- Keeps fingers and dust out of a small belt drive; comes off for belt changes.
- Datum: screw axis on the face of the plate that it closes against; y toward the motor.
- Plate: 43.4 × 98 mm, from y −21 to 77, corners rounded by 3 mm.
- Plate threads: M3, 6.5 mm deep, at x ±18.4, y −17.7 and 73.7.
- Pulleys: axes at y 0 and 52.5, 32 mm across their flanges, standing 19 mm above the plate. The one at y 0 can shift 1.5 mm either way along y.
- Loads: handling only.
- Indoors, 10 to 40 °C.
- Yearly need: 600.

This is a closed box with light loads and a visible face, so ABS, injection moulded, suits it. The outline follows the plate, which leaves no ledge for dust. Outer walls have 0.6° of draft and inner ones 1°; they are 2 mm thick at the open edge.

The box is 22 mm deep with a 2 mm end wall. That leaves 20 mm inside, 1 mm above the pulleys. Across x the flanges keep more than 3 mm.

Screws go in the corners, where round pulleys leave room. Each corner has a recess 7 mm deep, so an M3 × 20 screw has 15 mm of post under its head and 5 mm left for the plate's thread. Its head lies 4 mm below the face. The posts' inner corners are rounded and stay clear of the flanges even when the pulley shifts by 1.5 mm. Everything draws along one direction, without slides.

The model, in CadQuery:

```python
"""Y belt cover."""

import cadquery as cq

SHY = 0.3                       # what is bolted to a base, or lies in it, stays so far behind its mating faces
DRAFT = 1
PLATE_OVER = 24.5
BELT_COVER_DEEP, BELT_COVER_WALL, BELT_COVER_R = 22, 2, 3
CORNER, CORNER_DEEP = 6.6, 7    # the belt cover's screw recesses

HALF = 21                       # half the base's width
AXIS = 22                       # height of the ball screw
CENTRES = 52.5                  # from the ball screw to the motor

WIDE = 2 * (AXIS - SHY)
LONG = HALF + CENTRES + PLATE_OVER
MIDDLE = (0, (CENTRES + PLATE_OVER - HALF) / 2, 0)


def drive_plan():
    """The outline of the belt plate and of its cover."""
    return cq.Sketch().rect(WIDE, LONG).vertices().fillet(BELT_COVER_R)


def belt_room():
    wide, long = WIDE - 2 * BELT_COVER_WALL, LONG - 2 * BELT_COVER_WALL
    boss = 2 * CORNER + 3
    x, y = (WIDE - boss) / 2, (LONG - boss) / 2     # the inner corners of the screw bosses
    plan = (
        cq.Sketch()
        .rect(wide, long)
        .push([(sx * WIDE / 2, sy * LONG / 2) for sx in (1, -1) for sy in (1, -1)])
        .rect(boss, boss, mode="s")
        .reset()
        .vertices(cq.selectors.BoxSelector((-x - 0.1, -y - 0.1, -1), (x + 0.1, y + 0.1, 1)))
        .fillet(4.5)
    )
    return (
        cq.Workplane("XY", origin=MIDDLE)
        .placeSketch(plan)
        .extrude(BELT_COVER_DEEP - BELT_COVER_WALL, taper=DRAFT)
        .faces(">Z")
        .edges()
        .fillet(0.7)
    )


room, floor = belt_room(), BELT_COVER_DEEP - CORNER_DEEP

recesses = (
    cq.Workplane("XY", origin=MIDDLE)
    .workplane(offset=floor)
    .rarray(WIDE, LONG, 2, 2)
    .placeSketch(cq.Sketch().rect(2 * CORNER, 2 * CORNER).vertices().fillet(3))
    .extrude(CORNER_DEEP, taper=-DRAFT)
)

screw_hole = cq.Solid.makeCone(1.6, 1.75, floor)
screw_holes = (
    cq.Workplane("XY", origin=MIDDLE)
    .rarray(WIDE - CORNER, LONG - CORNER, 2, 2)
    .eachpoint(lambda loc: screw_hole.moved(loc))
)

result = (
    cq.Workplane("XY", origin=MIDDLE)
    .placeSketch(drive_plan())
    .extrude(BELT_COVER_DEEP, taper=0.6)
    .faces(">Z")
    .edges()
    .fillet(0.8)
    .cut(recesses)
    .cut(screw_holes)
    .cut(room)
)
```
